An aircraft arm is a 20 mm tube with a 1 mm wall, gripped at four places between pairs of flat plates. This part is half of one grip; two identical halves meet round the tube.

The plates' inner faces are 26 mm apart, with the tube's axis midway. M2.5 bolts cross from plate to plate, 12.5 mm either side of the tube's axis. The tube has a 2.5 mm hole facing the middle of each half, so that its angle can be fixed.

At the hinge the grips are only 19 mm apart, and a 32 N push on the motor loads one of them with about 530 N, square to the tube and along the line from bolt to bolt. The grip must close fully on tubes at either end of their tolerance, and must not mark them. One aircraft uses 48, which makes 14,400 a year.

At 14,400 a year a mould pays, and glass-filled nylon grips an aluminium tube without scoring it. The half is pulled from the mould along its bolts, so saddle, bolt holes and recesses all form without slides.

It is 30 x 5 mm at its flat back and 12.7 mm high. Two halves leave a 0.6 mm gap, which the bolts can close on a small tube. Under 530 N each half bears on about 9.7 x 5 mm, or 5.5 MPa.

The bolts sit close to the tube, which leaves only about 1 mm of wall on each side of a bolt hole. That is the place to watch in a load test.

A 2.4 mm pip stands 1 mm proud in the saddle, with a chamfered tip, and drops into the tube's hole to set its angle. Two small recesses in the back core out the thick corners, so they sink less as they cool.

CAD program (FreeCAD, mm):

```python
"""Clamp half. z = 0 is its flat back, which lies on a plate's inner face; the tube's axis runs along y at z = 13."""

import math

import FreeCAD as App
import Part
from FreeCAD import Vector

M25_CLEAR = 2.7
LEAD_IN = 0.3
DRAFT = 0.6
TUBE_WALL = 1
TUBE_D = 20
CLAMP_L, CLAMP_H, CLAMP_T, CLAMP_BOLTS, CLAMP_GAP = 30, 13, 5, 25, 0.6
CLAMP_RECESS, CLAMP_RECESS_PITCH = (4, 2.2, 3.2), 15.5  # cores out the corners
PIP_D = 2.4


def outline(corners, radius, z):
    """Closed wire of arcs, each given as (x, y, start angle, end angle), joined by straight lines."""
    arcs = [Part.makeCircle(radius, Vector(x, y, z), Vector(0, 0, 1), a, b) for x, y, a, b in corners]
    edges = []
    for arc, following in zip(arcs, arcs[1:] + arcs[:1]):
        start = arc.valueAt(arc.LastParameter)
        end = following.valueAt(following.FirstParameter)
        edges += [arc, Part.makeLine(start, end)]
    return Part.Wire(edges)


def tapered(corners, radius, height, taper):
    """Solid on z = 0 whose sides lean inwards by taper degrees."""
    top_radius = radius - height * math.tan(math.radians(taper))
    return Part.makeLoft([outline(corners, radius, 0), outline(corners, top_radius, height)], True, True)


x, y = CLAMP_L / 2 - 1, CLAMP_T / 2 - 1
clamp = tapered(
    [(x, y, 0, 90), (-x, y, 90, 180), (-x, -y, 180, 270), (x, -y, 270, 360)],
    1,
    CLAMP_H - CLAMP_GAP / 2,
    DRAFT,
)
clamp = clamp.cut(Part.makeCylinder(TUBE_D / 2, 2 * CLAMP_T, Vector(0, -CLAMP_T, CLAMP_H), Vector(0, 1, 0)))

pip_top = CLAMP_H - TUBE_D / 2 + TUBE_WALL
pip = Part.makeCylinder(PIP_D / 2, 2 * TUBE_WALL, Vector(0, 0, pip_top - 2 * TUBE_WALL))
pip = pip.makeChamfer(LEAD_IN, [e for e in pip.Edges if abs(e.CenterOfMass.z - pip_top) < 0.01])
clamp = clamp.fuse(pip).removeSplitter()

cuts = []
for side in (-1, 1):
    cuts.append(
        Part.makeCone(
            M25_CLEAR / 2,
            M25_CLEAR / 2 + CLAMP_H * math.tan(math.radians(DRAFT)),
            CLAMP_H,
            Vector(side * CLAMP_BOLTS / 2, 0, 0),
        )
    )
    x = side * CLAMP_RECESS_PITCH / 2
    dx = (CLAMP_RECESS[0] - CLAMP_RECESS[1]) / 2
    cuts.append(tapered([(x + dx, 0, -90, 90), (x - dx, 0, 90, 270)], CLAMP_RECESS[1] / 2, CLAMP_RECESS[2], 2))
clamp = clamp.cut(cuts)

result = clamp
Part.show(result)
```
